Keep a small steering gear from creeping off its upright gearbox shaft. The shaft is 14 mm thick, has an M5 thread in its end and stops 0.5 mm below the gear's upper face. The gear weighs 0.2 kg and is 39 mm across the roots of its teeth; its keyway reaches 9.3 mm from the axis. Straight teeth give no end thrust, and the key carries the torque. A bearing ring passes 24 mm from the shaft's axis just above the gear. The vehicle works indoors, and 80 are built a year with one such gear each.

With no thrust from the teeth, a flat disc under an M5 screw is enough. It must bridge both the shaft and the open keyway and still bear on the gear. At 24 mm diameter it reaches 12 mm from the axis, 2.7 mm past the keyway's end, so it also keeps the key in. That leaves 12 mm to the bearing ring and stays inside the tooth roots.

The hole is 5.5 mm, a clearance fit for the screw. The disc is 2 mm thick. The shaft stops 0.5 mm short, so the screw presses on the gear first; if the disc dishes, the shaft's end supports it after 0.5 mm.

It is laser cut from 304 sheet and brushed to take off the burr. Stainless needs no plating.

The part in CadQuery (millimetres):

```python
"""Pinion washer."""

import cadquery as cq

CLEAR = {3: 3.4, 4: 4.5, 5: 5.5, 6: 6.6, 8: 9, 10: 11}
PINION_WASHER_T = 2


def make_ring(bore, d, h):
    return cq.Workplane("XY").circle(d / 2).circle(bore / 2).extrude(h)


result = make_ring(CLEAR[5], 24, PINION_WASHER_T)
```
